Seven air outlets with M5 threads are needed on the outside of a robot's wrist fork. Six come from a valve manifold inside, the seventh from a hose. Design the piece that brings them through the wall. Pressure is up to 4.9 bar.

Take the manifold's face as x = 0, minus outward, and its first port as y = z = 0. Its six ports of 2.5 mm are at y 0 and 10, z 0, 9.5 and 19. The hose line comes at (−6, −13.5) and ends in an M5 fitting.

The fork's wall is milled down about 4 mm from outside to take the piece. What is left reaches from x = −0.5 to −5, and can be opened to suit. M3 screws from outside go into the manifold at (−8.5, 25) and (18.5, −5), and into the fork at (−8.5, −5) and (18.5, 25).

The manifold must seal whatever the casting's tolerance, so it may not bear on the wall. It is 1,500 a year, and customers will see this face.

All ports run straight through and the faces must be flat, so I mill the block from 6061-T6 and tap it.

It has two levels. A 4.5 mm plate lies on the outside of the fork, and a 5 mm neck reaches through the wall to the manifold. The neck stands 0.5 mm proud inside, so the two manifold screws pull the valves onto the neck alone and the wall's tolerance can't open the seal.

Each of the six ports has a counterbore 7 mm wide and 1.15 mm deep for an O-ring with a 1.5 mm cord. That squeezes it by 23 %. Outside, the M5 threads are 5 mm deep and meet the 2.5 mm bores. The hose line is threaded right through, so it takes a fitting inside and an outlet outside.

The plate is milled 1 mm lower under the screw heads, beside the ports.

The part in FreeCAD (millimetres):

```python
"""Port block. The manifold's face is at x = -40.5, with minus x outward, and its first port is at y = -12, z = -108."""

import math
import FreeCAD as App
import Part
from FreeCAD import Vector

X = Vector(1, 0, 0)
PORT_X, PORT_BLOCK = -45.5, [(-24, -128, 3), (-12, -128, 3), (-12, -120, 3), (10, -120, 3), (10, -79, 3), (-24, -79, 3)]  # y, z, corner radius
PORT_NECK = [(-23, -126.5, 3), (-13, -126.5, 3), (-13, -113, 3.2), (3, -113, 3), (3, -84, 3), (-17, -84, 3), (-17, -115, 3.2), (-23, -118, 3)]
MANIFOLD_X = -40.5
PORT_RING, PORT_RING_SEAT, PORT_BORE = (4, 1.5), 1.15, 2.5  # an O-ring at each valve port, squeezed by 23 %
VALVE_PORTS, DIRECT_PORT = [(y, z) for y in (-12, -2) for z in (-108, -98.5, -89)], (-18, -121.5)
PORT_SCREWS = [(y, z) for y in (-20.5, 6.5) for z in (-113, -83)]
CLEARANCE = {2.5: 2.9, 3: 3.4, 4: 4.5, 5: 5.5, 6: 6.6, 8: 9}
PITCH = {2.5: 0.45, 3: 0.5, 4: 0.7, 5: 0.8, 6: 1, 8: 1.25, 10: 1.5, 14: 1, 16: 1, 52: 0.75}
TAP_RUN_OUT = 2  # pitches


def at_x(x, spots):
    return [Vector(x, s[0], s[1]) for s in spots]


def oblong(u0, u1, v0, v1, r=0):
    return [(u0, v0, r), (u1, v0, r), (u1, v1, r), (u0, v1, r)]


def outline(x, corners):
    """A closed wire through (y, z, corner radius), laid at that x."""
    points, bends = at_x(x, corners), []
    for a, b, c, corner in zip(points[-1:] + points, points, points[1:] + points, corners):
        u, v, r = (a - b).normalize(), (c - b).normalize(), corner[2]
        half = u.getAngle(v) / 2
        bends.append((b + u * (r / math.tan(half)), b + (u + v).normalize() * (r / math.sin(half) - r), b + v * (r / math.tan(half))))
    edges = []
    for bend, following, corner in zip(bends, bends[1:] + bends, corners):
        if corner[2]:
            edges.append(Part.Arc(*bend).toShape())
        if (following[0] - bend[2]).Length > 1e-6:
            edges.append(Part.LineSegment(bend[2], following[0]).toShape())
    return Part.Wire(edges)


def slab(x0, x1, corners):
    """A plate with that outline, from x0 to x1."""
    return Part.Face(outline(x0, corners)).extrude(X * (x1 - x0))


def drilled(x0, x1, spots, d):
    """Round tools from x0 up to x1."""
    return [Part.makeCylinder(d / 2, x1 - x0, spot, X) for spot in at_x(x0, spots)]


PORT_FACE_X, PORT_LAND_X = PORT_X - 4.5, PORT_X - 3.5
TOP = 0.6  # the drills start this far outside their mouths
ring_floor_x = MANIFOLD_X - PORT_RING_SEAT

block = slab(PORT_X, PORT_FACE_X, PORT_BLOCK)
neck = slab(PORT_X, MANIFOLD_X, PORT_NECK)  # reaches through the wall to the valves
body = block.fuse(neck).removeSplitter()

# M5 threads at the valve ports, with the tap's run-out below them
cuts = drilled(PORT_FACE_X - TOP, PORT_FACE_X + 5, VALVE_PORTS, 5)
cuts += drilled(PORT_FACE_X - TOP, PORT_FACE_X + 5 + TAP_RUN_OUT * PITCH[5], VALVE_PORTS, 5 - PITCH[5])
cuts += drilled(PORT_FACE_X - TOP, MANIFOLD_X + 0.2, [DIRECT_PORT], 5)

# bores and O-ring seats on the manifold's side
cuts += drilled(ring_floor_x - 2, ring_floor_x + TOP, VALVE_PORTS, PORT_BORE)
cuts += drilled(ring_floor_x, ring_floor_x + 2, VALVE_PORTS, PORT_RING[0] + 2 * PORT_RING[1])

# lands and holes for the screws
for land in (oblong(-40, -17.3, -116.8, -60, 3.2), oblong(3.3, 25, -140, -60)):
    cuts.append(slab(PORT_LAND_X, PORT_LAND_X - 2, land))
cuts += drilled(PORT_LAND_X - TOP, PORT_X + 0.2, PORT_SCREWS, CLEARANCE[3])

for tool in cuts:
    body = body.cut(tool)

result = body.removeSplitter()
Part.show(result)
```
